Top and bottom member of a cupboard door in the base of a kitchen cabinet; the same piece serves both. 600 a year.

Datum: the door's centre, on the face of the cabinet's frame; y rearward, z up, for the top position.
- Opening: 559 wide, upper edge z = 237. The door overlaps it in front to hide the gap, and must not bind when wood swells.
- Stiles: inner edges x = ±243.5, from y = -9.5 to 9.5, each with a groove 6.2 wide and 12 deep centred on y = 0. Their front part ends at z = 246, their rear part at z = 235.
- Panel: plywood, 6 thick, upper edge z = 212.5, centred on y = 0.
- The door, about 3 kg with an empty rack on its back, hangs by its left stile and must stay square.
- Wet hands and cloths.

The rail carries on the stiles' section: 19 mm thick, with its front half reaching z = 246 to overlap the opening by 9 mm, and its rear half stepped back 11 mm. That leaves 2 mm of play to the opening, which swelling can use up unseen.

I make it 45 mm high. The groove for the panel takes 12 mm of that, and 33 mm of wood remains above it in front. The same groove setting serves the joint: stub tenons 6 mm thick and 12 long fit the stiles' grooves, so no mortises are cut. Such short tenons alone would be weak against sagging, so the panel is glued into the rails and braces the frame.

Maple, planed, grooved, rebated and tenoned; the front edges are rounded to 4 mm, so that varnish holds on them and hands don't catch.

The model, in OpenSCAD:

```openscad
// Base door rail.

$fn = 96;

HALF = 491;
PLAY = 0.2;
PLY = 6;
// 3/8 in lip, for 3/8 in offset hinges
LIP = 9.5;
OVERLAY = 9;
REBATE = 11;
EDGE_R = 4;
MEMBER = 45;
DOOR_GROOVE = 12;
BASE_LOW = 185;
BASE_TOP = 751;
POST = 50;
RAIL_H = 46;
UPRIGHT_W = 34;
UPRIGHT_X = 135;
SILL = BASE_LOW + RAIL_H;
HEAD = BASE_TOP - RAIL_H;
INNER = HALF - POST;
CUPBOARD_R = UPRIGHT_X - UPRIGHT_W / 2;
CUPBOARD_W = CUPBOARD_R + INNER;
LOWER = [CUPBOARD_W + 2 * OVERLAY, HEAD - SILL + 2 * OVERLAY];

w = LOWER[0];
h = LOWER[1];
inner_w = w - 2 * MEMBER;
inner_h = h - 2 * MEMBER;

eps = 0.01;

module rail_profile() {
    // Full-height front, with rounded edges
    hull() {
        for (y = [inner_h / 2 + EDGE_R, h / 2 - EDGE_R])
            translate([-LIP + EDGE_R, y])
                circle(r = EDGE_R);
        translate([-LIP + EDGE_R, inner_h / 2])
            square([LIP - EDGE_R, MEMBER]);
    }
    // Back, below the rebate
    translate([-LIP + EDGE_R, inner_h / 2])
        square([2 * LIP - EDGE_R, MEMBER - REBATE]);
}

// Rebated rail, tenons included
module rail() {
    rotate([90, 0, 90])
        linear_extrude(height = inner_w + 2 * DOOR_GROOVE, center = true)
            rail_profile();
}

// Tenon cheeks
module cheeks() {
    for (mx = [0, 1], my = [0, 1])
        mirror([mx, 0, 0])
            mirror([0, my, 0])
                translate([inner_w / 2, PLY / 2, 0])
                    cube([DOOR_GROOVE + eps, LIP - PLY / 2 + eps, h]);
}

// Panel groove
module groove() {
    cube([w, PLY + PLAY, inner_h + 2 * DOOR_GROOVE], center = true);
}

difference() {
    rail();
    cheeks();
    groove();
}
```
